A small drone holds its height by air pressure. Its sensor sits on a circuit board under the cover, where rotor wash and stray light disturb the reading. This part shields it.

- Sensor: 2.5 x 2 mm in plan, 0.95 mm high above the board, which is the datum. A 0.3 mm port in its lid lies 0.7 mm from the centre, along the longer side.
- Slow changes of pressure must reach the port; gusts and light must not.
- Nothing may block or wet the port.
- The cover is at least 4.5 mm above the board here. It doesn't hold the part down.
- The part must stay in place in a 1.5 m fall, and be put on by hand in one movement.
- Yearly need: 50,000.

Shielding the port without sealing it calls for a porous body, so I use open-cell foam: air seeps through, while gusts and light are damped on the way.

The pad is 4.6 mm square. Centred on the sensor, it leaves a border of 1.05 mm at the ends and 1.3 mm at the sides, where adhesive fixes it to the board and stays away from the lid. Being square, it can go on in any of four positions.

Bare foam has nothing to hold it, though, and adhesive all over its underside would seal the port. So the pad has double-sided tape underneath, 0.1 mm thick, with a 3 mm square window. That leaves 0.8 mm of adhesive all round, and 0.25 mm between it and the lid's ends whichever way the pad is turned. A pad set down further off centre than that touches the lid, but it must be 0.65 mm off before adhesive reaches the port.

The foam is 3 mm thick, and 3.1 mm with its tape. As nothing presses from above, the 0.95 mm lid partly squeezes the foam and partly lifts its top. At least 2 mm of foam stays over the port, and the top rises to about 4 mm at most, still clear of the cover. Corners of 0.8 mm radius are less likely to lift than sharp ones. The windows are punched in the tape before it is laid on the foam; a steel-rule die, lined up with them, then cuts the outline from the flat strip in one stroke.

CAD program (build123d, mm):

```python
"""Barometer foam. Open-cell; keeps light and rotor wash from the barometer's port. It is stuck to the board round its edge, and the lid presses up into its middle."""

from build123d import *

FOAM_W, FOAM_T, FOAM_R = 4.6, 3, 0.8
TAPE_T, WINDOW_W = 0.1, 3  # double-sided tape under the foam, with a square window round the lid

with BuildPart() as foam:
    with BuildSketch():
        RectangleRounded(FOAM_W, FOAM_W, FOAM_R)
    extrude(amount=TAPE_T + FOAM_T)
    # The tape's window keeps adhesive off the lid and its port
    Box(WINDOW_W, WINDOW_W, TAPE_T, align=(Align.CENTER, Align.CENTER, Align.MIN), mode=Mode.SUBTRACT)

result = foam.part
```
